- Carries the torque of a large robot arm joint from its reducer into the next link.
- Datum: z = 0 is the reducer's output face, Ø76, with +z into the reducer. It has eight M6 threads on Ø60 and a pilot bore Ø38, 6.5 deep, which must stay grease-tight.
- The link's socket is Ø106 H8. Its mouth is at z = 0 and its floor at z = -11, open inside Ø96.
- Twelve radial M4 screws come through the socket wall at z = -6, 30° apart, the first 15° from a notch. A 3 mm pin at z = -3.5 must engage that notch.
- On the axis a cable tube screws in by M20 x 1. From z = +2.5 upward it is Ø21. A nut Ø32 x 6 locks it from below.
- Peak load: 200 N m of torque, and as much in bending.
- 150 a year.

Everything here is concentric, so the flange is turned, then drilled and tapped. I choose 7075-T6 because a thin web and small threads carry the whole joint.

The web is 4.5 mm thick. At 200 N m each M6 screw takes 200 / 0.030 / 8 = 830 N. The bending adds a pull of up to 4 x 200 / 0.060 / 8 = 1670 N, well within the screw's preload of some 9 kN. Below the web a dish, Ø84 and 6.5 deep, takes the 6 mm screw heads and the tube's nut.

The rim round the dish is Ø105.9 and 11 long, so it centres in the socket and seats on its floor. Its 11 mm wall gives the M4 screws plenty of thread: the torque puts 314 N on each, and the bending up to 4 x 200 / 0.106 / 12 = 630 N at right angles to that, together 700 N. A reamed 3 mm hole, 5 deep, holds the clocking pin.

The pilot is Ø37.96 and 6 long, which leaves 0.5 mm at the bottom of the bore, so the flange seats on its face. A groove 2 wide and 1.2 deep squeezes a 1.5 mm O-ring by a fifth. That seals only the pilot's outside: along the cable tube's plain thread, grease would still creep out through the middle. So I have the tube screwed in with a soft thread sealant, which fills the five turns in the web. It doesn't set hard, so the tube can still be turned to its place before the nut locks it, and unscrewed later.

CAD program (CadQuery, mm):

```python
"""Large output flange. The origin is the joint's centre, so the reducer's output face, the brief's z = 0, lies at z = -64.5 here."""

import cadquery as cq

JOINT_GAP = 1  # between a housing and the port that its output drives
LEAD_IN = 0.5
SLIP = 0.04
SPIGOT = 0.1
PIN_D = 3
PIN_DEEP = 5
PIN_Z = -3.5

FRONT = 63.5
NECK = 12
SOCKET_D, SOCKET = 106, 11
PORT_M, PORT_SCREWS = 4, 12
OUTPUT_CIRCLE, OUTPUT_M, OUTPUT_SCREWS = 60, 6, 8
PILOT_D, WEB, DISH_D = 38, 4.5, 84
TUBE_D = 20
OUTPUT_Z = -FRONT - JOINT_GAP
NUT_Z = OUTPUT_Z - WEB
STEM_D = TUBE_D + 1
PILOT = 6  # of the output flange in the reducer
O_GROOVE = 2
O_DEPTH = 1.2


def radial_hole(d, depth, z, angle=0):
    """A hole's cutter, from the socket's diameter inward."""
    cutter = cq.Workplane("YZ", origin=(SOCKET_D / 2, 0, z)).circle(d / 2).extrude(-depth)
    return cutter.rotate((0, 0, 0), (0, 0, 1), angle)


def make_output_flange():
    """An O-ring seals the pilot's outside; soft sealant on the cable tube's thread seals the middle."""
    z = OUTPUT_Z
    bore, pilot, r = (STEM_D + SLIP) / 2, (PILOT_D - SLIP) / 2, (SOCKET_D - SPIGOT) / 2
    tube, dish, root = TUBE_D / 2, DISH_D / 2, PILOT_D / 2 - O_DEPTH
    g0, g1 = z + PILOT / 2 - O_GROOVE / 2, z + PILOT / 2 + O_GROOVE / 2
    rim, top = z - SOCKET, z + PILOT

    flange = (
        cq.Workplane("XZ")
        .polyline([
            (tube, NUT_Z), (dish, NUT_Z),
            (dish, rim + LEAD_IN), (dish + LEAD_IN, rim),
            (r - LEAD_IN, rim), (r, rim + LEAD_IN),
            (r, z - 0.3), (r - 0.3, z),
            (pilot, z), (pilot, g0), (root, g0), (root, g1), (pilot, g1),
            (pilot, top - LEAD_IN), (pilot - LEAD_IN, top),
            (bore + LEAD_IN, top), (bore, top - LEAD_IN),
            (bore, z + 0.5), (tube, z + 0.5),
        ])
        .close()
        .revolve(360, (0, 0, 0), (0, 1, 0))
    )

    output_holes = (
        cq.Workplane("XY", origin=(0, 0, z))
        .polarArray(OUTPUT_CIRCLE / 2, 0, 360, OUTPUT_SCREWS)
        .circle(1.1 * OUTPUT_M / 2)
        .extrude(-WEB)
    )
    flange = flange.cut(output_holes)

    for k in range(PORT_SCREWS):
        angle = (180 + 360 * k) / PORT_SCREWS
        flange = flange.cut(radial_hole(PORT_M, (SOCKET_D - DISH_D) / 2 + 0.5, z - NECK / 2, angle))

    return flange.cut(radial_hole(PIN_D, PIN_DEEP, z + PIN_Z))


result = make_output_flange()
```
